The cap closes the rear of a stepping motor, holds the rotor's rear bearing and lets the motor lead out. Heights run rearward from the stator's end face.

- Stator: 43 mm round with flats 38 mm apart. Spigot 33.98 mm in diameter, 1 mm high.
- Winding: 32.3 mm across, up to 4.7 mm. Lead wires above it, outside 20 mm diameter, up to 9.2 mm.
- Bearing: 16 mm outside, from 5 to 10 mm, within a 0.02 mm position zone to the spigot. Behind it go a spring washer and shim, 1.3 mm together, pressing with 28 N.
- Lead: leaves through one flat at 6.8 mm, in a rubber bushing with a 5 mm neck, a 1.6 mm groove and an 8 mm collar inside. The bushing is already in place when the cap goes on.
- Four M2.5 screws on a 38 mm circle, 30° either side of the flats, with heads 4.5 x 1.7 mm.
- An encoder mount, 38 mm across, lies flat on the rear, with a 11.97 mm spigot and two M2.5 screws on a 25 mm circle, square to the lead.
- Length up to 15 mm. 3,000 a year.

The outline, the lead's slot and the room for the wires would take long to mill, so at 3,000 a year the cap is die cast in A380. Register, bearing seat and bore are then turned, and the first two share one chucking for the sake of their 0.02 mm position.

The bearing sits in a boss of 19.6 mm with a 1.8 mm wall. Round it lies a cored room, 10 mm deep, for winding and wires. The seat goes down to 11.3 mm, which holds bearing, washer and shim, and the cap is 13.5 mm long.

The lead's slot is open at the front edge, so the cap slides over the bushing. Its edges lean 3°, where the die's halves shut on each other. A pocket behind it takes the collar and leaves about 1.5 mm of wall in the groove.

Notches 2 mm deep sink the screw heads 0.3 mm below the rear face, so the encoder mount lies flat.

CAD program (build123d, mm):

```python
"""Rear cap."""

from math import cos, radians, sin, tan
from build123d import *

STATOR_END = 74.5
CAP_END = 88
BODY_D, BODY_FLATS, SEAM, BODY_BLEND = 43, 38, 0.3, 1
DRAFT, CORE_DRAFT, LEAD_IN = 1, 2, 0.3
SHUT_OFF = 3  # the lean of the lead slot's edges, along which the die's halves shut on each other
REGISTER_D = 34
TIE_CIRCLE, TIE_ANGLES, TIE_HOLE = 38, (30, 150, 210, 330), 2.8
MOTOR_BEARING = (5, 16, 5)  # 625-2RS: bore, outside, width
SEAT_FIT = 0.008
SHEET = 0.5
END_SHEETS = 2
STACK_END = STATOR_END + END_SHEETS * SHEET
SPACER_LENGTH = 4
REAR_BEARING_AT = STACK_END + SPACER_LENGTH
NOTCH_X, NOTCH_Y, NOTCH_ANGLE, NOTCH_DEPTH, NOTCH_R, CAP_EDGE = 13.4, 5.7, 10, 2, 1, 0.3
CAP_ROOM_D, CAP_FLOOR, CAP_REGISTER, CAP_ROOT = 33.4, 84.5, 2, 0.8
BOSS_D, BOSS_AT, CAP_BORE = 19.6, 79.5, 12
WAVE_GAP = 0.8
SHIM_T = 0.5
SHIM_SEAT = REAR_BEARING_AT + MOTOR_BEARING[2] + WAVE_GAP + SHIM_T
RING_SCREW_CIRCLE = 25
MOULD_PLAY = 0.2
EXIT_W = 5
EXIT_DEPTH = 6.8
BUSHING_GROOVE = 1.6
BUSHING_COLLAR = (8, 1.2)
BUSHING_INSIDE = BODY_FLATS / 2 - BUSHING_GROOVE - BUSHING_COLLAR[1]


def slope(angle):
    return tan(radians(angle))


def polar(r, angle):
    return r * cos(radians(angle)), r * sin(radians(angle))


def figure(points, plane=Plane.XY):
    with BuildSketch(plane) as sketch:
        Polygon(*points, align=None)
    return sketch.sketch


def half_section(*points):
    """The (radius, z) outline of a round piece."""
    return figure(points, Plane.XZ)


def body_outline(z, inset=0, blend=BODY_BLEND):
    with BuildSketch(Plane.XY.offset(z)) as sketch:
        Circle(BODY_D / 2 - inset)
        Rectangle(BODY_FLATS - 2 * inset, 2 * BODY_D, mode=Mode.INTERSECT)
        if blend:
            fillet(sketch.vertices(), blend)
    return sketch.sketch


TIE_SPOTS = [polar(TIE_CIRCLE / 2, angle) for angle in TIE_ANGLES]
RING_SCREW_SPOTS = [(0, side * RING_SCREW_CIRCLE / 2) for side in (1, -1)]


def exit_outline(plane, width=EXIT_W, past=0):
    """A slot for a cable bushing: round about the plane's origin, and open toward -Y."""
    with BuildSketch(plane) as sketch:
        side, rise = polar(width / 2, SHUT_OFF)
        mouth = side + (rise + EXIT_DEPTH + past) * slope(SHUT_OFF)
        Polygon((-mouth, -EXIT_DEPTH - past), (mouth, -EXIT_DEPTH - past), (side, rise), (-side, rise), align=None)
        Circle(width / 2)
    return sketch.sketch


def cable_exit():
    """The slot through the wall at +X, open at z = 0"""
    with BuildPart() as slot:
        extrude(exit_outline(Plane((BOSS_D / 2 + 3, 0, EXIT_DEPTH), x_dir=(0, 1, 0), z_dir=(1, 0, 0)), past=1), BODY_D / 2)
    return slot.part


def collar_pocket():
    """Room for the bushing's collar in the rear cap's wall, open at z = 0"""
    width, inside, outside = BUSHING_COLLAR[0] + 2 * MOULD_PLAY, BUSHING_INSIDE - 1, BODY_FLATS / 2 - BUSHING_GROOVE
    lean = (EXIT_DEPTH + 1) * slope(DRAFT)
    with BuildPart() as pocket:
        extrude(exit_outline(Plane((inside - 1, 0, EXIT_DEPTH), x_dir=(0, 1, 0), z_dir=(1, 0, 0)), width, past=1), BODY_D / 2)
        extrude(half_section((inside - lean, -1), (outside + lean, -1), (outside - lean, 2 * EXIT_DEPTH + 1), (inside + lean, 2 * EXIT_DEPTH + 1)), width, both=True, mode=Mode.INTERSECT)
    return pocket.part


def cap_skin(stock=0):
    """The rear cap's outside with the notches for the screw heads; its die parts at the front seam."""
    length = CAP_END - STATOR_END
    taper, reach = (length - CAP_EDGE - SEAM) * slope(DRAFT), BODY_D / 2
    with BuildSketch(Plane.XY.offset(length - NOTCH_DEPTH)) as notch:
        Polygon((NOTCH_X, NOTCH_Y), (reach + 1, NOTCH_Y), (reach + 1, NOTCH_Y + reach), (NOTCH_X + reach * slope(NOTCH_ANGLE), NOTCH_Y + reach), align=None)
        fillet(notch.vertices().sort_by(Axis.X)[0], NOTCH_R)
    with BuildPart() as notches:
        extrude(notch.sketch, 2 * NOTCH_DEPTH, taper=-CORE_DRAFT)
        mirror(about=Plane.XZ)
        mirror(about=Plane.YZ)
    with BuildPart() as skin:
        loft([body_outline(-stock, SEAM + stock), body_outline(SEAM), body_outline(length - CAP_EDGE, taper), body_outline(length + stock, taper + CAP_EDGE + stock)], ruled=True)
        add(notches.part, mode=Mode.SUBTRACT)
    return skin.part


def cap_room(stock=0):
    """The cored room round the bearing boss."""
    floor, boss, lean = CAP_FLOOR - STATOR_END, BOSS_AT - STATOR_END, slope(CORE_DRAFT)
    with BuildSketch(Plane.XZ) as sketch:
        Polygon((0, -stock), (CAP_ROOM_D / 2 + stock * lean, -stock), (CAP_ROOM_D / 2 - floor * lean, floor),
                (BOSS_D / 2 + (floor - boss) * lean, floor), (BOSS_D / 2, boss), (0, boss), align=None)
        fillet(sketch.vertices().group_by(Axis.Y)[-1], CAP_ROOT)
    return sketch.sketch


length, register, seat = CAP_END - STATOR_END, REGISTER_D / 2, (MOTOR_BEARING[1] + SEAT_FIT) / 2
boss, floor = BOSS_AT - STATOR_END, SHIM_SEAT - STATOR_END
with BuildPart() as cap:
    add(cap_skin())
    revolve(cap_room(), Axis.Z, mode=Mode.SUBTRACT)
    revolve(half_section(
        (0, 0), (register + LEAD_IN, 0), (register, LEAD_IN), (register, CAP_REGISTER), (seat + LEAD_IN, CAP_REGISTER), (seat + LEAD_IN, boss),
        (seat, boss + LEAD_IN), (seat, floor), (CAP_BORE / 2, floor), (CAP_BORE / 2, length - LEAD_IN), (CAP_BORE / 2 + LEAD_IN, length), (0, length)), Axis.Z, mode=Mode.SUBTRACT)
    with Locations(*TIE_SPOTS):
        Hole(TIE_HOLE / 2)
    with Locations(*RING_SCREW_SPOTS):
        Hole(2.5 / 2)
    add(cable_exit(), mode=Mode.SUBTRACT)
    add(collar_pocket(), mode=Mode.SUBTRACT)

result = cap.part
```
